When our pool cleaner is lifted out, water must run from its hull through two openings in the flat floor. While it works, the pump holds the hull at up to 5 kPa of suction and the openings must stay shut. Design the flap that does this by itself, from below.

Origin at the middle of one opening, x forward. The opening is 20 mm along x and 40 mm across, split by a 4 mm bar in the middle. Two round collars, 5 mm across and 1.2 mm high, stand down from the floor at x = 18, 18 mm either side of the middle. A steel strip, 9 × 46 mm, is screwed up against them and clamps the flap's front edge.

The pool floor is 16 mm below. Water is chlorinated or salt, sometimes with sand. Quantity: 60,000 a year.

Suction from above and the water's weight from inside do all the work, so a plain flexible sheet is enough. Silicone stays supple in pool water. A steel-rule die cuts the flap from sheet, without a mould.

It is 37 × 48 mm and laps the opening by 4 mm at the rear and both ends. Each half of the opening is 20 × 18 mm, so 5 kPa puts 1.8 N on it; the lap and the middle bar carry that.

The sheet is 1.5 mm thick. The collars let the strip come down to 1.2 mm, which squeezes the flap by a fifth: enough to hold it, without the screws crushing it. Two 5 mm holes fit over the collars and locate it. Behind the strip 27.5 mm of sheet hangs free and bends down as the robot is lifted. The corners have a 3 mm radius.

The part in build123d (millimetres):

```python
"""Drain flap. Here the middle of the opening lies at x = -139, y = 0, and the underside of the hull's floor at z = 16."""

from math import atan2, cos, radians, tan
from build123d import *

FLOOR_Z = 16
DRAIN_AT, DRAIN, DRAIN_STRIP_X = (-139, 112), (20, 40), -121
FLAP_THICK = 1.5
STRIP_SCREWS = (-18, 18)
FLAP_COLLAR = (5, 1.2)  # each strip is screwed down on two, and squeezes its flap by a fifth


def outline(corners, inset=0.0):
    """A closed wire through corners (u, v) or (u, v, radius), moved inward by inset."""
    points = [Vector(c[0], c[1]) for c in corners]
    sense = 1 if sum(a.cross(b).Z for a, b in zip(points, points[1:] + points[:1])) > 0 else -1
    bends = []
    for k, corner in enumerate(corners):
        come, go = (points[k] - points[k - 1]).normalized(), (points[(k + 1) % len(points)] - points[k]).normalized()
        turn = atan2(come.cross(go).Z, come.dot(go))
        inward = Vector(-(come + go).Y, (come + go).X).normalized() * sense
        tip = points[k] + inward * (inset / cos(turn / 2))
        convex = 1 if turn * sense > 0 else -1
        if len(corner) > 2:
            radius = max(corner[2] - convex * inset, 0.3)
            leg = radius * abs(tan(turn / 2))
            bends.append((tip - come * leg, tip + inward * (convex * radius * (1 / cos(turn / 2) - 1)), tip + go * leg))
        else:
            bends.append((tip,))
    edges = []
    for bend, following in zip(bends, bends[1:] + bends[:1]):
        if len(bend) > 1:
            edges.append(Edge.make_three_point_arc(*bend))
        if (following[0] - bend[-1]).length > 1e-6:
            edges.append(Edge.make_line(bend[-1], following[0]))
    return Wire(edges)


def oblong(length, width, radius=0, at=(0, 0)):
    """Corners of a rectangle; a radius of half its width makes it a slot."""
    return [(at[0] + u * length / 2, at[1] + v * width / 2, *([radius] if radius else [])) for u, v in ((-1, -1), (1, -1), (1, 1), (-1, 1))]


def between(x0, x1, y0, y1, radius=0):
    return oblong(abs(x1 - x0), abs(y1 - y0), radius, ((x0 + x1) / 2, (y0 + y1) / 2))


def tapered(first, second, start, end, plane=Plane.XY):
    return Solid.make_loft([first.moved(plane.offset(start).location), second.moved(plane.offset(end).location)], ruled=True)


def prism(corners, start, end, draft=0.0, inset=0.0, plane=Plane.XY):
    """An outline drawn out from start to end along the plane's normal, narrowing by its draft."""
    if draft:
        return tapered(outline(corners, inset), outline(corners, inset + abs(end - start) * tan(radians(draft))), start, end, plane)
    return Solid.extrude(Face(outline(corners, inset)).moved(plane.offset(start).location), plane.z_dir * (end - start))


def rod(diameter, start, end, at=(0, 0), draft=0.0, plane=Plane.XY):
    """A round boss or hole from start to end along the plane's normal, narrowing by its draft."""
    base = Plane(plane.from_local_coords((*at, start)), x_dir=plane.x_dir, z_dir=plane.z_dir * (1 if end > start else -1))
    if draft:
        return Solid.make_cone(diameter / 2, diameter / 2 - abs(end - start) * tan(radians(draft)), abs(end - start), base)
    return Solid.make_cylinder(diameter / 2, abs(end - start), base)


DRAIN_FLAP = between(DRAIN_AT[0] - DRAIN[0] / 2 - 4, DRAIN_STRIP_X + 5, -DRAIN[1] / 2 - 4, DRAIN[1] / 2 + 4, 3)
DRAIN_FLAP_HOLES = [(DRAIN_STRIP_X, y) for y in STRIP_SCREWS]
plan = DRAIN_FLAP
holes = DRAIN_FLAP_HOLES
z = FLOOR_Z - FLAP_THICK

with BuildPart() as sheet:
    add(prism(plan, z, z + FLAP_THICK))
    add([rod(FLAP_COLLAR[0], z, z + FLAP_THICK, at) for at in holes], mode=Mode.SUBTRACT)

result = sheet.part
```
